In a liquid-handling head, this piece draws antibody from vials and trays and puts it back. Datum: inner floor of a vial; z up.

- It is held in a 12 mm long, 2.05 mm bore. Its top goes 6 mm deep into a compression fitting for 2 mm capillary, which stands on the holder.
- The holder's underside travels from z = 174 to z = 74.
- Raised, the tip passes at least 10 mm above lids at z = 50. Lowered, it reaches the floor of a rinse bore at z = −15.
- The tip lands on floors with up to 6 N, and must still draw liquid there.
- Flow: 1 ml/s of watery liquid, either way.
- Salt buffer and protein; rinsed after every dose.
- 50 a year.

The fitting sets the outside at 2 mm, so standard capillary tube cut to length is the natural stock. Type 316 stainless, passivated after cutting, resists the salt buffer.

Length follows from the travel. Below the holder the tip must reach at least 74 + 15 = 89 mm, and at most 174 − 60 = 114 mm. I take 108 mm: the raised tip passes 16 mm above the lids. With 12 mm in the holder and 6 mm in the fitting, the tube is 126 mm long.

The wall is 0.4 mm and the bore 1.2 mm. As a column fixed at one end it buckles at π² × 193,000 × 0.684 / (4 × 108²) = 28 N, over four times the landing force. At 1 ml/s the bore loses only about 25 mbar.

A square end could seal against a floor. The tip is therefore bevelled by 15°, which leaves a gap of 0.5 mm at its high side.

CAD program (CadQuery, mm):

```python
"""Probe. Its tip is at z = 0 here; the brief counts z from the inner floor of a vial."""

import math
import cadquery as cq

PROBE_D = 2
PROBE_L = 126

PROBE_WALL, PROBE_BEVEL = 0.4, 15  # mm, degrees; in the low corner of a tilted tray, the tip leaves about 0.05 ml
length = PROBE_L
bevelled = True

probe = (
    cq.Workplane("XY")
    .circle(PROBE_D / 2)
    .circle(PROBE_D / 2 - PROBE_WALL)
    .extrude(length)
)
if bevelled:  # so that the tip can't seal on a floor
    bevel = (
        cq.Workplane("XZ")
        .polyline([
            (-PROBE_D / 2, 0),
            (PROBE_D / 2, 0),
            (PROBE_D / 2, PROBE_D * math.tan(math.radians(PROBE_BEVEL))),
        ])
        .close()
        .extrude(PROBE_D, both=True)
    )
    probe = probe.cut(bevel)

result = probe
```
